Design the end rib of a wing's centre section, where an outer panel slides on. Measure aft from the leading edge and up from the chord line. Over its 1.2 mm skins the wing is a four-digit aerofoil 222 mm long and 33 mm thick, with 1.5% camber at mid-chord, and its thickness is raised evenly from the nose aft, by 2.56 mm at the trailing edge. A 25.4 mm spar passes 52 aft and 2.2 up, a 9.525 mm rear spar 172 aft and 2.2 up, and a 15.9 mm electrical socket 82 aft and 3 up. The panel's main tube slides inside the spar and fixes the panel's position. A 7.94 mm pin, 140 aft and 3 up, must only stop twist, about 3 N m. An M4 × 16 screw from above passes the pin's 5 mm cross hole, 8 mm from the joint face, and keeps the panel on. The rib has 20 mm of span. 120 a year.

Twist puts 3 N m / 88 mm = 34 N on the pin. That is small, but the rib must also hold a thread that is used at every rigging, so I mill it from 15.875 mm 6061-T6 plate.

The pin runs in a slot 8 mm high and 9.2 mm long. It has 0.06 mm of play in height, which stops twist. Along the chord the slot lets it float 1.3 mm, and the 4 mm screw in its 5 mm cross hole still leaves 1 mm of that, so it can't fight the main tube.

The lock screw's hole runs down through the middle of the thickness. A 7.5 mm bore seats the head 9 mm above the chord line, and the M4 thread below the pin takes about 6 mm of screw.

The spar holes are 25.5 and 9.6 mm, for a bond. A 30 × 16 mm window takes out weight and leaves 7 mm of metal beside the 16 mm socket hole.

The model, in OpenSCAD:

```openscad
// Joint rib.

$fn = 96;

BOND = 0.18;  // bond line between a shell and what stands in it
SEAM = 0.08;  // each shell stops this far short of a seam
CLEAR_4 = 4.5;  // clearance hole
SKIN = 1.2;
CAMBER = 0.015;
ROOT = [0, 222, 33];  // nose, chord, thickness
SPAR_X = -52;
SPAR_Z = 2.2;
SPAR_D = 25.4;
REAR_SPAR_X = -172;
REAR_SPAR_BORE = 9.6;
RIB_END_X = -190;
HARD_T = 15.875;
DRAG_PIN_X = -140;
DRAG_PIN_Z = 3;
DRAG_BORE = 8;
LOCK_SEAT = 9;
LOCK_BORE = 7.5;
DRAG_SLOT = 9.2;
WINDOW = [30, 16];
WINDOW_X = -112;
DUCT_X = -82;
DUCT_D = 16;

CENTRE_HOLES = [
    [SPAR_X, SPAR_Z, SPAR_D + 0.1],
    [REAR_SPAR_X, SPAR_Z, REAR_SPAR_BORE],
    [DUCT_X, DRAG_PIN_Z, DUCT_D]
];

// A point of a four-digit aerofoil: s runs from -1 at the trailing edge below, round the nose, to 1 above.
function foil(section, s) =
    let (
        chord = section[1],
        u = s * s,
        half = 5 * section[2] * (0.2969 * abs(s) - 0.126 * u - 0.3516 * pow(u, 2)
            + 0.2843 * pow(u, 3) - 0.1036 * pow(u, 4)) + (SKIN + SEAM) * u
    )
    [section[0] - u * chord, sign(s) * half + 4 * CAMBER * chord * u * (1 - u)];

function foil_run(section, s0, s1, inset = 0, count = 240) = [
    for (k = [0 : count])
        let (
            s = s0 + (s1 - s0) * k / count,
            step = foil(section, s + 1e-4) - foil(section, s - 1e-4),
            along = step / norm(step)
        )
        foil(section, s) - [along[1], -along[0]] * inset
];

module slot(length, height) {
    hull()
        for (side = [-1, 1])
            translate([side * (length - height) / 2, 0])
                circle(d = height);
}

module rod(z, d, length) {
    translate([DRAG_PIN_X, 0, z])
        cylinder(d = d, h = length);
}

module rib_profile() {
    s = sqrt(-RIB_END_X / ROOT[1]);
    difference() {
        polygon(foil_run(ROOT, -s, s, SKIN + BOND));
        for (hole = CENTRE_HOLES)
            translate([hole[0], hole[1]])
                circle(d = hole[2]);
        translate([WINDOW_X, DRAG_PIN_Z])
            slot(WINDOW[0], WINDOW[1]);
        translate([DRAG_PIN_X, DRAG_PIN_Z])
            slot(DRAG_SLOT, DRAG_BORE);
    }
}

difference() {
    rotate([90, 0, 0])
        linear_extrude(height = HARD_T, center = true)
            rib_profile();
    rod(-20, 4, 40);
    rod(DRAG_PIN_Z, CLEAR_4, 40);
    rod(LOCK_SEAT, LOCK_BORE, 40);
}
```
